We need the common nut for the arm screws of a quadcopter, 3,000 a year. Field crews have one hex key and no spanner, so nothing here may need holding.

Measure from the centre, x along the body. Eight M3 screws arrive from below at (±5.1, ±6.5) and (±18.1, ±23.5), and stand 2 mm proud of the flat carbon plate your piece lies on. That plate reaches 23.8 mm in x and 28.8 mm in y. The electronics sit above on four more M3 screws at (±15.25, ±15.25), and nothing else may stick up towards them.

The arm screws are tightened to 0.6 N·m, about 1 kN each. A hard knock on an arm puts about 610 N on an outer one. Expect wet grass, and count every gram.

With only 2 mm of screw to hold, the thread material decides. I take 7075-T6 aluminium. About 1.5 mm of full thread should strip near π × 3 × 1.5 × 0.75 × 330, or 3.5 kN, against 1 kN of tightening. That margin is for 0.6 N·m and no more.

The piece is a flat 2 mm plate with twelve M3 threads. It is drilled, tapped, profiled and chamfered from one side, then anodised, which also keeps bare aluminium off the wet carbon.

Metal stays where the screws are. The outer and electronics threads have bosses of 7.2 mm, the inner ones 6.2 mm. Round scoops between them leave an X of 43.4 x 54.2 mm, with a small window in the middle. Each thread has a 3.5 mm countersunk mouth on the upper face, where the electronics screws can start.

The part in CadQuery (millimetres):

```python
"""Brace."""

import cadquery as cq

BRACE_T = 2
THREAD_D = 3
THREAD_MOUTH = 3.5
INNER_SCREW = (5.1, 6.5)
OUTER_SCREW = (18.1, 23.5)
STACK = 30.5  # flight controller pattern, 30.5 x 30.5 M3
STACK_SCREW = (STACK / 2, STACK / 2)
ROOT_HOLES = [INNER_SCREW, STACK_SCREW, OUTER_SCREW]  # the threads of one quarter; below each, a 3.2 mm hole runs on through the carbon
BRACE_BOSS_D = 7.2
BRACE_INNER_BOSS_D = 6.2
BRACE_END_SCOOP = (18.9, 12.3)  # x of its centre, radius
BRACE_SIDE_SCOOP = (23, 14.8)  # y of its centre, radius
BRACE_BLEND_R = 2
BRACE_WINDOW = (5.5, 8, 2.5)
BRACE_CHAMFER = 0.25
SIDES = (-1, 1)


def pairs(*points):
    return [(x, side * y) for x, y in points for side in SIDES]


def fours(*points):
    return [(end * x, y) for x, y in pairs(*points) for end in SIDES]


plan = (
    cq.Sketch()
    .rect(STACK, STACK)
    .push(pairs((0, (STACK_SCREW[1] + OUTER_SCREW[1]) / 2)))
    .rect(2 * OUTER_SCREW[0], OUTER_SCREW[1] - STACK_SCREW[1])
    .push(pairs((0, BRACE_SIDE_SCOOP[0])))
    .circle(BRACE_SIDE_SCOOP[1], mode="s")
    .push(fours(INNER_SCREW))
    .circle(BRACE_INNER_BOSS_D / 2)
    .push([(end * BRACE_END_SCOOP[0], 0) for end in SIDES])
    .circle(BRACE_END_SCOOP[1], mode="s")
    .push(fours(STACK_SCREW, OUTER_SCREW))
    .circle(BRACE_BOSS_D / 2)
    .reset()
    .clean()
    .vertices()
    .fillet(BRACE_BLEND_R)
    .reset()
)

window = (
    cq.Workplane("XY")
    .box(BRACE_WINDOW[0], BRACE_WINDOW[1], BRACE_T, centered=(True, True, False))
    .edges("|Z")
    .fillet(BRACE_WINDOW[2])
)

brace = (
    cq.Workplane("XY")
    .placeSketch(plan)
    .extrude(BRACE_T)
    .cut(window)
    .faces(">Z")
    .edges()
    .chamfer(BRACE_CHAMFER)
    .faces(">Z")
    .workplane(origin=(0, 0, 0))
    .pushPoints(fours(*ROOT_HOLES))
    .cskHole(THREAD_D, THREAD_MOUTH, 90)
)

result = brace
```
